We need a rear closure for a welding robot's elbow housing, 400 a year. Measure from the housing's flat rear face and from the torch cable's axis, which is square to it.

The housing's outline there is 140 mm wide, from 124 below the axis to 88 above, narrowing toward the top. Its M5 threads are at ±50 across, 99 below, and ±38 across, 66 above. Inside, a 60 mm square motor centred 79 below the axis reaches 49 behind the face, and a 97 mm drum on the axis reaches 13.

The cover holds the plastic bush that guides the turning torch tube: 52.1 mm body, 55.6 mm flange 2 mm thick, outer face 78 behind the housing. An 82 mm cap with four M4 screws on a 69 mm circle keeps the bush in. Loads are only the cable's drag. Dust and spray must stay out.

The cover is a deep, light shell that continues the housing's shape, so it is sand cast in A356 over a core and faced at the joint. Its walls are about 5 mm, and the rear is 7 mm thick because the cap's M4 threads go through it. At 78 mm deep it puts the bush in its place and leaves over 20 mm behind the motor.

The sides draw in toward the rear, which gives the pattern its draft. Four solid columns stand inside at the M5 screws. The heads sit in 10 mm wells, 20 mm from the joint, so short screws do and the clamping force goes straight into the joint face rather than through the thin shell. The bush's 52 mm bore and its 56 mm step are cut from the rear on one centre. Against dust and spray, the joint and the cap are bedded in sealing compound, and the cap's screws are set with thread lock, which seals their threads through the wall.

The model, in build123d:

```python
"""Elbow cover. x runs across, y forward and z up; the joint with the housing is at y = -110, and the torch cable's axis at x = 0, z = 200."""

import math
from bisect import bisect
from collections import namedtuple
from functools import cache
from itertools import accumulate
from build123d import *

Holes = namedtuple("Holes", "kind d way top bottom points")  # kind: drill, flat, ream, ream through, tap, tap through
Bore = namedtuple("Bore", "d way top bottom centre lead", defaults=((0, 0), 0))  # lead: the chamfer at its mouth


def polar(radius, angle, centre=(0, 0)):
    return centre[0] + radius * math.cos(math.radians(angle)), centre[1] + radius * math.sin(math.radians(angle))


def ring(pcd, count, start=0.0, centre=(0, 0)):
    return [polar(pcd / 2, start + 360 * k / count, centre) for k in range(count)]


ELBOW_RISE = 200
DRAFT = 1.5
SLOPE = math.tan(math.radians(DRAFT))
PITCH = {3: 0.5, 4: 0.7, 5: 0.8, 6: 1.0, 8: 1.25, 10: 1.5, 12: 1.75, 16: 2.0, 20: 2.5}
CLEAR = {3: 3.4, 4: 4.5, 5: 5.5, 6: 6.6, 8: 9, 10: 11, 16: 18}
PORT_CAP = (82, 69)
HEAD_SEAM = -110
HEAD_REAR = -188
COVER_WALL = 5
HEAD_TAPER = 0.22
HEAD_W, HEAD_Z, HEAD_FULL = 70, (76, 288), 4.5
ROLL_AXIS = (0, ELBOW_RISE)
COVER_SCREWS = [(-50, 101), (50, 101), (-38, 266), (38, 266)]
COVER_GRIP = 20
COVER_HOLES = Holes("drill", CLEAR[5], "+Y", HEAD_SEAM, HEAD_SEAM - COVER_GRIP, COVER_SCREWS)
COVER_WELLS = Holes("flat", 10, "-Y", HEAD_REAR, HEAD_SEAM - COVER_GRIP, COVER_SCREWS)
PORT_STEP = Bore(56, "-Y", HEAD_REAR, HEAD_REAR + 2, ROLL_AXIS)
TORCH_PORT = Bore(52, "-Y", PORT_STEP.bottom, HEAD_REAR + 9, ROLL_AXIS, 0.5)
PORT_TAPS = Holes("tap through", 4, "-Y", HEAD_REAR, HEAD_REAR + 9, ring(PORT_CAP[1], 4, 45, ROLL_AXIS))


def outward(way):
    return Vector(*(float(way[0] + "1") * (way[1] == name) for name in "XYZ"))


def on(way, level, point=(0, 0)):
    """The work plane that faces `way` at this level, with its origin at the point."""
    place = list(point)
    place.insert("XYZ".index(way[1]), level)
    return Plane(tuple(place), x_dir=(0, 1, 0) if way[1] == "X" else (1, 0, 0), z_dir=outward(way))


def spin(points, plane=Plane.XY, mode=Mode.ADD, radii=None):
    """Revolves an outline of (diameter, z) about the plane's normal; radii rounds the corners with these numbers."""
    with BuildSketch(Plane(plane.origin, x_dir=plane.x_dir, z_dir=-plane.y_dir), mode=Mode.PRIVATE) as outline:
        Polygon(*[(d / 2, z) for d, z in points], align=None)
        for k, radius in (radii or {}).items():
            fillet(outline.vertices().sort_by_distance((points[k][0] / 2, points[k][1], 0))[0], radius)
    revolve(outline.sketch, Axis(plane.origin, plane.z_dir), mode=mode)


def slab(plane, width, height, amount, radius=0, taper=0, mode=Mode.ADD):
    with BuildSketch(plane, mode=Mode.PRIVATE) as outline:
        RectangleRounded(width, height, radius) if radius else Rectangle(width, height)
    extrude(outline.sketch, amount, taper=taper, mode=mode)


def hull(plane, circles, grow=0):
    """The outline of a band round circles (centre, radius) that are listed anticlockwise."""
    discs = [(Vector(*c), r + grow) for c, r in circles]
    leaves = [math.degrees(math.atan2((b - a).Y, (b - a).X) - math.acos((ra - rb) / (b - a).length)) for (a, ra), (b, rb) in zip(discs, discs[1:] + discs[:1])]
    with BuildSketch(plane, mode=Mode.PRIVATE) as outline:
        with BuildLine():
            for k, (centre, radius) in enumerate(discs):
                come, (after, size) = leaves[k - 1], discs[(k + 1) % len(discs)]
                CenterArc(centre, radius, come, (leaves[k] - come) % 360)
                Line(centre + Vector(*polar(radius, leaves[k])), after + Vector(*polar(size, leaves[k])))
        make_face()
    return outline.sketch


def drill(*patterns, frames=(Location(),)):
    """Cuts hole patterns. A blind thread or reamed hole has its pilot drilled deeper, and ends in the drill's point."""
    tools = []
    for holes in patterns:
        d, deep = holes.d, abs(holes.top - holes.bottom)
        outline = [(0, 0), (d, 0), (d, -deep), (0, -deep)]
        if holes.kind in ("tap", "ream"):
            pilot, more = (round(d - PITCH[d], 1), 2 * PITCH[d]) if holes.kind == "tap" else (d - 0.2, 1)
            outline[3:] = [(pilot, -deep), (pilot, -deep - more), (0, -deep - more - 0.18 * pilot)]
        with BuildPart(mode=Mode.PRIVATE) as tool:
            spin(outline)
        tools += [frame * place * tool.part.solid() for frame in frames for place in seats(holes)]
    add(tools, mode=Mode.SUBTRACT)


def bore(*bores):
    for b in bores:
        deep = abs(b.top - b.bottom)
        mouth = [(b.d + 2 * b.lead, 0), (b.d, -b.lead)] if b.lead else [(b.d, 0)]
        spin([(0, 0), *mouth, (b.d, -deep), (0, -deep)], on(b.way, b.top, b.centre), Mode.SUBTRACT)


def face_off(way, level):
    slab(on(way, level), 2000, 2000, 100, mode=Mode.SUBTRACT)


def seats(holes, level=None, way=None):
    """A place at each hole, facing out of it."""
    return [on(way or holes.way, holes.top if level is None else level, p).location for p in holes.points]


def section(row, along, parting, taper, slope):
    """One outline. Fullness 2 is an ellipse and 8 nearly square; taper narrows its upper end."""
    level, a0, a1, x0, x1, fullness = row
    middle, half, spans, edges = (a0 + a1) / 2, (a1 - a0) / 2, 16, []
    place = (lambda a, x, s=level: Vector(x, a, s)) if along == "z" else (lambda a, x, s=level: Vector(x, s, a))
    for high in (x1 - parting, x0 - parting):
        lean, fine = min(slope * abs(high), 0.6 * half), []
        for k in range(401):
            cos, sin = math.cos(k * math.pi / 400), math.sin(k * math.pi / 400)
            across, rise = math.copysign(abs(cos) ** (2 / fullness), cos), abs(sin) ** (2 / fullness) * (0 < k < 400)
            fine.append(place(middle + (half - lean * rise) * across, parting + high * rise * (1 - taper * max(across, 0) ** 2)))
        run = [0, *accumulate((b - a).length for a, b in zip(fine, fine[1:]))]
        spots = [(bisect(run, s := run[-1] * k / spans) - 1, s) for k in range(1, spans)]
        points = [fine[0], *(fine[i] + (fine[i + 1] - fine[i]) * ((s - run[i]) / (run[i + 1] - run[i])) for i, s in spots), fine[-1]]
        ways = [place(-lean, way * high, 0).normalized() * (run[-1] / spans) for way in (1, -1)]
        edges.append(Edge.make_spline(points, ways, parameters=list(range(spans + 1)), scale=False))
    return Wire(edges)


def even(rows, count):
    """Rows at even steps, on curves that pass through the given ones and never overshoot them."""
    steps = [math.hypot(b[0] - a[0], max(abs(v - u) for u, v in zip(a[1:5], b[1:5]))) for a, b in zip(rows, rows[1:])]
    rates = [[(v - u) / h for u, v in zip(a, b)] for a, b, h in zip(rows, rows[1:], steps)]
    slopes = [rates[0], *([2 * p * q / (p + q) if p * q > 0 else 0 for p, q in zip(a, b)] for a, b in zip(rates, rates[1:])), rates[-1]]
    out = []
    for i in range(count):
        s, k = i * sum(steps) / (count - 1), 0
        while k < len(steps) - 1 and s > steps[k]:
            s, k = s - steps[k], k + 1
        t, h = s / steps[k], steps[k]
        out.append([(1 + 2 * t) * (1 - t) ** 2 * a + t * (1 - t) ** 2 * h * p + t * t * (3 - 2 * t) * b + t * t * (t - 1) * h * q for a, b, p, q in zip(rows[k], rows[k + 1], slopes[k], slopes[k + 1])])
    return out


def body(rows, along, count, parting=0, taper=0, slope=SLOPE):
    """A smooth solid along y or z through the rows."""
    return Solid.make_loft([section(row, along, parting, taper, slope) for row in even(rows, count)])


def head_row(y, inset=0):
    return y, HEAD_Z[0] + inset, HEAD_Z[1] - inset, inset - HEAD_W, HEAD_W - inset, HEAD_FULL


@cache
def elbow_cover_skin():
    rows = [head_row(HEAD_REAR, 20), head_row(HEAD_REAR + 3, 12), head_row(HEAD_REAR + 10, 5.5), head_row(HEAD_REAR + 24, 2.2), head_row(HEAD_SEAM - 25, 0.9), head_row(HEAD_SEAM + 2)]
    return body(rows, "y", 20, taper=HEAD_TAPER)


@cache
def elbow_cover_room():
    rows = [head_row(HEAD_REAR + 7, 22), head_row(HEAD_REAR + 9, 15), head_row(HEAD_REAR + 15, 10), head_row(HEAD_REAR + 26, COVER_WALL + 2), head_row(HEAD_SEAM - 25, COVER_WALL + 0.9), head_row(HEAD_SEAM + 4, COVER_WALL)]
    with BuildPart() as part:
        add(body(rows, "y", 20, taper=HEAD_TAPER))
        for x, z in COVER_SCREWS:
            column = [((x, z), 7), ((1.3 * x, z + math.copysign(10, z - ELBOW_RISE)), 12)]
            loft([hull(on("-Y", HEAD_SEAM + 6), column), hull(on("-Y", HEAD_REAR), column, 3)], mode=Mode.SUBTRACT)
    return part.part


with BuildPart() as part:
    add(elbow_cover_skin())
    add(elbow_cover_room(), mode=Mode.SUBTRACT)
    face_off("+Y", HEAD_SEAM)
    bore(PORT_STEP, TORCH_PORT)
    drill(COVER_HOLES, COVER_WELLS, PORT_TAPS)

result = part.part
```
